We need the gear on the motor that rolls a robot's forearm. The motor gives 4 N m, 9 N m at peak, at up to 5,000 rpm, and reverses all day. Its shaft is 19 mm across with a 6 mm key that stands 1.5 mm proud. Counted from the motor's flange, the shaft has a shoulder at 7 mm and ends at 55 mm, with an M6 thread in the end.

The mating wheel has 73 teeth of module 1.5 and 20° pressure angle. Its teeth lie 45 to 55 mm from the flange, and its axis is 75 mm from the motor's. The motor goes in with its gear on, through an 80 mm hole. The gear runs in grease. One per robot, 1,500 a year.

A 75 mm centre distance at module 1.5 leaves 100 teeth for the pair, so this gear has 27. Its tip circle is 43.5 mm, which passes the 80 mm hole easily.

At peak the teeth carry 9 / 0.02025 = 444 N, roughly 85 MPa at their roots. That is little even for a load that reverses. Wear of the flanks decides, so it is 16MnCr5, case-hardened, with the bore ground after. The teeth are 11 mm wide, 0.5 mm over the wheel's at each side, so that small errors in place don't narrow the contact.

A 31 mm hub fills the shaft from its shoulder to the teeth. It is smaller than the teeth's root circle of 36.75 mm, so the hob runs out freely over it. The gear ends at 55.5 mm, half a millimetre beyond the shaft, so a washer and screw in the shaft's end clamp the gear and not the shaft. The keyway is broached right through.

The model, in build123d:

```python
"""J4 pinion."""

from collections import namedtuple
from functools import cache
from math import acos, atan2, cos, degrees, hypot, pi, radians, sin, tan
from build123d import *

AXES = {"x": Vector(1, 0, 0), "y": Vector(0, 1, 0), "z": Vector(0, 0, 1)}
TAP_DRILL = {4: 3.3, 5: 4.2, 6: 5, 8: 6.8, 10: 8.5, 12: 10.2, 20: 17.5}
Pocket = namedtuple("Pocket", "axis top floor discs rim mouth island flanks", defaults=(None, None, 0, False))
Drilling = namedtuple("Drilling", "at out d depth kind drilled")


def across(axis, at):
    return {"x": Plane.YZ.offset(at), "y": Plane.XZ.offset(-at), "z": Plane.XY.offset(at)}[axis]


def spot(axis, at, centre=(0, 0)):
    return across(axis, at).from_local_coords(tuple(centre))


def polar(radius, angle, centre=(0, 0)):
    return centre[0] + radius * cos(radians(angle)), centre[1] + radius * sin(radians(angle))


def rounded(corners, radius=0):
    """The discs that round a polygon's corners; a corner's third number is a radius of its own."""
    discs = []
    for a, b, c in zip([corners[-1], *corners], corners, [*corners[1:], corners[0]]):
        arrive, leave = atan2(b[1] - a[1], b[0] - a[0]), atan2(c[1] - b[1], c[0] - b[0])
        bend = (leave - arrive + pi) % (2 * pi) - pi
        r = (b[2] if len(b) > 2 else radius) * (1 if bend > 0 else -1)
        discs.append((*polar(r / cos(bend / 2), degrees(arrive + bend / 2) + 90, b), r))
    return discs


def oblong(u0, u1, v0, v1, radius=0):
    return rounded([(u0, v0), (u1, v0), (u1, v1), (u0, v1)], radius)


def band(discs):
    """For each disc, the points where the band meets it, is half way round it, and leaves it."""
    normals = [degrees(atan2(b[1] - a[1], b[0] - a[0]) - acos((a[2] - b[2]) / hypot(b[0] - a[0], b[1] - a[1]))) for a, b in zip(discs, [*discs[1:], discs[0]])]
    arcs = []
    for (u, v, r), first, last in zip(discs, [normals[-1], *normals], normals):
        sweep = (last - first) % 360 - (360 if r < 0 else 0)
        arcs.append([polar(r, first + sweep * part, (u, v)) for part in (0, 0.5, 1)])
    return arcs


def steps(start, *lands, inside=False):
    """The contour (radius, z) of lands (diameter, end) that follow each other from start, with a lead-in on every edge."""
    way, into = (1 if lands[0][1] > start else -1), (LEAD_IN if inside else -LEAD_IN)
    points = []
    for k, (d, end) in enumerate(lands):
        proud = [not 0 <= i < len(lands) or (lands[i][0] - d) / into > 3 for i in (k - 1, k + 1)]
        points += [(d / 2 + into, start), (d / 2, start + way * LEAD_IN)] if proud[0] else [(d / 2, start)]
        points += [(d / 2, end - way * LEAD_IN), (d / 2 + into, end)] if proud[1] else [(d / 2, end)]
        start = end
    return points


def sleeve(start, outside, inside):
    """The half section of a bored round piece."""
    return steps(start, *outside) + steps(start, *inside, inside=True)[::-1]


def mouth_of(hole, proud=0):
    return Plane(hole.at + hole.out * proud, z_dir=hole.out).location


LEAD_IN = 0.5
TIGHT = 0.02
SNUG = 0.01
END_FLOAT = 0.3
Motor = namedtuple("Motor", "square corners pilot spigot pcd screw flange stator brake cap shaft shoulder reach key draw")
MAIN_MOTOR = Motor(174, 230, 114.3, 5, 200, 12, 18, 125, 40, 35, 32, 6, 50, 10, 8)
WRIST_MOTOR = Motor(90, 116, 80, 6, 100, 6, 10, 110, 35, 35, 19, 7, 55, 6, 6)
KEY_RISE = {4: 1.5, 6: 1.5, 8: 3, 10: 3}
KEY_ROOM = 0.3
SHRINK, TUBE_GROUND = {12: 0.02, 18: 0.03, 20: 0.03, 30: 0.04, 55: 0.05, 60: 0.05}, 0.1


def shrunk_on(shaft, under=0):
    """The bore of a hub for a seat that is so far under the shaft's size."""
    return round(shaft - under - SHRINK[shaft], 2)


J4_HUB, TUBE, QUILL, IDLER_HUB, LAY_HUB = 55, 30, 18, 60, 20
Spur = namedtuple("Spur", "module teeth start end bore key", defaults=(0, 0))
PRESSURE_ANGLE = 20
SPUR_BACKLASH = 0.05
J1_PINION, J1_WHEEL = Spur(2.5, 24, 28, 52, 32, 10), Spur(2.5, 92, 0, 22, 84, 10)
J4_PINION, J4_WHEEL = Spur(1.5, 27, 44.5, 55.5, 19, 6), Spur(1.5, 73, 0, 10, shrunk_on(J4_HUB, TIGHT), 6)
J5_PINION, J5_WHEEL = Spur(1.5, 41, 32.5, 43.5, 19, 6), Spur(1.5, 59, 0, 10, shrunk_on(TUBE, TUBE_GROUND), 6)
J6_PINION, J6_WHEEL = Spur(1.5, 46, 20.5, 31.5, 19, 6), Spur(1.5, 54, 10, 20, shrunk_on(QUILL, TUBE_GROUND), 6)
IDLER_WHEEL, LAY_WHEEL = Spur(2, 56, 0, 11, shrunk_on(IDLER_HUB, TIGHT), 6), Spur(2, 34, 0, 11, shrunk_on(LAY_HUB), 6)
BEARINGS = {"6004": (20, 42, 12), "6008": (40, 68, 15), "6008 2RS": (40, 68, 15), "6803": (17, 26, 5), "6804": (20, 32, 7), "6806": (30, 42, 7), "6812": (60, 78, 10), "6816": (80, 100, 10), "6818": (90, 115, 13),
            "69/22": (22, 39, 9)}


def tip_circle(gear):
    return gear.module * (gear.teeth + 2)


GEAR_CEILING = 327
J1_WHEEL_AT, J1_COLLAR = 299, 90  # the keyway runs out through the collar
J1_WHEEL_SECTION = sleeve(0, [(235, J1_WHEEL.end), (J1_COLLAR, GEAR_CEILING - J1_WHEEL_AT)], [(J1_WHEEL.bore, GEAR_CEILING - J1_WHEEL_AT)])
GEARBOX_BACK = -80
TAIL_BEARING = GEARBOX_BACK - BEARINGS["6806"][2]
J6_WHEEL_AT, J5_WHEEL_AT, J4_WHEEL_AT, J4_SEAT = TAIL_BEARING, -65, -53, (-29, -17)
BELL_BEARING = J4_WHEEL_AT + 1
J6_WHEEL_SECTION = sleeve(0, [(30 + SNUG, 7), (34, J6_WHEEL.start), (tip_circle(J6_WHEEL), J6_WHEEL.end), (34, J5_WHEEL_AT - J6_WHEEL_AT), (30 + SNUG, 29)], [(J6_WHEEL.bore, 29)])
J5_WHEEL_SECTION = sleeve(0, [(tip_circle(J5_WHEEL), J5_WHEEL.end), (65, BELL_BEARING - J5_WHEEL_AT), (60 + SNUG, 23), (46, 28)], [(42, 7), (38, 8), (J5_WHEEL.bore, 28)])
J4_WHEEL_SECTION = sleeve(0, [(tip_circle(J4_WHEEL), J4_WHEEL.end), (88, 30), (66, J4_SEAT[1] - J4_WHEEL_AT)],
                          [(78, 11 + END_FLOAT), (72, J4_SEAT[0] - J4_WHEEL_AT), (J4_WHEEL.bore, J4_SEAT[1] - J4_WHEEL_AT)])
TRUNNION_END = 72
CASE_FLOOR = TRUNNION_END
SIDE_GEARS = 87


def outline(discs):
    if len(discs) == 1:
        return Face(Wire.make_circle(discs[0][2], Plane((*discs[0][:2], 0))))
    arcs, edges = band(discs), []
    for (_, _, r), arc, following in zip(discs, arcs, [*arcs[1:], arcs[0]]):
        edges += [Edge.make_three_point_arc(*arc)] if r else []
        edges.append(Edge.make_line(arc[2], following[0]))
    return Face(Wire(edges))


def prism(discs, axis, start, end, mode=Mode.ADD):
    extrude(across(axis, start) * outline(discs), abs(end - start), dir=AXES[axis] * (1 if end > start else -1), mode=mode)


def turned(section, axis="z", centre=(0, 0), mode=Mode.ADD):
    """A body of revolution from its half section (radius, place along the axis)."""
    origin, outward = spot(axis, 0, centre), across(axis, 0).x_dir
    revolve(Plane(origin, outward, outward.cross(AXES[axis])) * outline(rounded(section)), Axis(origin, AXES[axis]), mode=mode)


@cache
def drill_shape(d, depth, kind, drilled):
    core = (TAP_DRILL[d] if kind == "tap" else d) / 2
    with BuildPart() as shape:
        turned([(0, -drilled - 0.6 * core), (core, -drilled), *([(core, -depth), (d / 2, -depth)] if kind == "tap" else []), (d / 2, 1.5), (0, 1.5)])
    return shape.part


def machine(cuts):
    for cut in (c for c in cuts if isinstance(c, Pocket)):
        way = 1 if cut.top > cut.floor else -1
        top, (u, v, r), inner = cut.top + 0.2 * way, cut.discs[0], cut.island / 2
        if cut.island:
            turned([(inner, cut.floor), (r, cut.floor), (r, top), (inner - LEAD_IN - 0.2, top), (inner, cut.mouth - way * LEAD_IN)], cut.axis, (u, v), Mode.SUBTRACT)
        elif cut.mouth is not None:
            turned([(0, cut.floor), (r, cut.floor), (r, cut.mouth - way * LEAD_IN), (r + LEAD_IN + 0.2, top), (0, top)], cut.axis, (u, v), Mode.SUBTRACT)
        else:
            prism(cut.discs, cut.axis, cut.floor, top, Mode.SUBTRACT)
    if drills := [mouth_of(c) * drill_shape(*c[2:]) for c in cuts if isinstance(c, Drilling)]:
        add(drills, mode=Mode.SUBTRACT)


def cut_keyway(bore, key, start, end):
    prism(oblong(0, bore / 2 + KEY_RISE[key] + KEY_ROOM, -key / 2, key / 2), "z", start, end, Mode.SUBTRACT)


def half_gap(module, pitch_radius, radius, backlash):
    """Half the angle between two involute teeth at that radius, in radians."""
    involute = lambda angle: tan(angle) - angle
    pressure = radians(PRESSURE_ANGLE)
    return (pi * module / 2 + backlash) / (2 * pitch_radius) - involute(pressure) + involute(acos(min(1, pitch_radius * cos(pressure) / radius)))


def cut_teeth(gear):
    pitch = gear.module * gear.teeth / 2
    flank = [polar(r, degrees(half_gap(gear.module, pitch, r, SPUR_BACKLASH))) for r in (pitch - 0.75 * gear.module, pitch + 0.1 * gear.module, pitch + 1.1 * gear.module)]
    other = [(u, -v) for u, v in flank]
    root = [(pitch - 1.25 * gear.module, way * (flank[0][1] - 0.16 * gear.module)) for way in (1, -1)]
    beyond = (pitch + 1.5 * gear.module, 0)
    corners = [(flank[2], beyond), (beyond, other[2]), (other[0], root[1]), (root[1], root[0]), (root[0], flank[0])]
    gap = Face(Wire([Edge.make_three_point_arc(*flank), Edge.make_three_point_arc(*other), *[Edge.make_line(*c) for c in corners]]))
    extrude([Pos(0, 0, gear.start) * Rot(0, 0, (k + 0.5) * 360 / gear.teeth) * gap for k in range(gear.teeth)], gear.end - gear.start, dir=AXES["z"], mode=Mode.SUBTRACT)


def spur_gear(gear, section, cuts=()):
    with BuildPart() as wheel:
        turned(section)
        cut_teeth(gear)
        machine(cuts)
        cut_keyway(gear.bore, gear.key, min(z for _, z in section), max(z for _, z in section))
    return wheel.part


def pinion_section(gear, motor):
    """The hub takes the whole of the motor's shaft."""
    hub, end = gear.bore + 12, pinion_end(gear, motor)
    return sleeve(motor.shoulder, [(hub, gear.start), (tip_circle(gear), gear.end), *([(hub, end)] if end > gear.end else [])], [(gear.bore, end)])


def pinion_end(gear, motor):
    return max(gear.end, motor.reach + 0.5)


IDLER_WHEEL_SECTION, LAY_WHEEL_SECTION = [sleeve(0, [(tip_circle(gear), gear.end), (hub, SIDE_GEARS - CASE_FLOOR)], [(gear.bore, SIDE_GEARS - CASE_FLOOR)])
                                          for gear, hub in ((IDLER_WHEEL, 67), (LAY_WHEEL, 28))]
SPURS = {
    "j1_pinion": (J1_PINION, pinion_section(J1_PINION, MAIN_MOTOR)), "j1_wheel": (J1_WHEEL, J1_WHEEL_SECTION),
    "j4_pinion": (J4_PINION, pinion_section(J4_PINION, WRIST_MOTOR)), "j4_wheel": (J4_WHEEL, J4_WHEEL_SECTION),
    "j5_pinion": (J5_PINION, pinion_section(J5_PINION, WRIST_MOTOR)), "j5_wheel": (J5_WHEEL, J5_WHEEL_SECTION),
    "j6_pinion": (J6_PINION, pinion_section(J6_PINION, WRIST_MOTOR)), "j6_wheel": (J6_WHEEL, J6_WHEEL_SECTION),
    "idler_wheel": (IDLER_WHEEL, IDLER_WHEEL_SECTION), "lay_wheel": (LAY_WHEEL, LAY_WHEEL_SECTION)}

result = spur_gear(*SPURS['j4_pinion'])
```
